A bevel gear on the end of a shaft needs holding against a pull of 125 N toward the point where its axis crosses another shaft's, and this part does it. Measured from that crossing, the gear's front face is at 12.5 mm, with a 12 mm bore and a keyway reaching 7.95 mm from the axis, and the shaft ends inside the bore at 14.5 mm with a tapped M4 hole. A nut on the crossing shaft sweeps out to 9.2 mm, so nothing may reach nearer than 10 mm. It turns at 3,000 rpm in grease, and 1,500 are wanted yearly.

There are only 2.5 mm in front of the gear, so a normal screw head is out and the M4 is countersunk flush. Its countersink is 2.25 mm deep, more than the 1.5 mm flange can hold. An 11.8 mm spigot, another 1.5 mm thick, gives it the depth and centres the cap in the gear's bore.

The spigot ends 0.5 mm short of the shaft, so the screw's pull goes into the gear. The 16 mm flange just covers the keyway and bears on the gear's face around it. The cap's face lies 11 mm from the crossing, 1.8 mm clear of the nut.

It is turned from 42CrMo4 bar, countersunk and parted off in one chucking.

The model, in CadQuery:

```python
"""Bevel cap. z = 0 is the gear's front face, 12.5 mm from the crossing; +z points toward the crossing."""

import cadquery as cq

SCREW_HOLE = 4.5
CAP_D = 16
CAP_T = 1.5
CAP_SPIGOT_D = 11.8
CAP_SINK = 9

cap = (
    cq.Workplane("XY")
    .circle(CAP_D / 2)
    .extrude(CAP_T)
    .faces("<Z")
    .workplane()
    .circle(CAP_SPIGOT_D / 2)
    .extrude(CAP_T)
    .faces(">Z")
    .workplane()
    .cskHole(SCREW_HOLE, CAP_SINK, 90)
)

result = cap
```
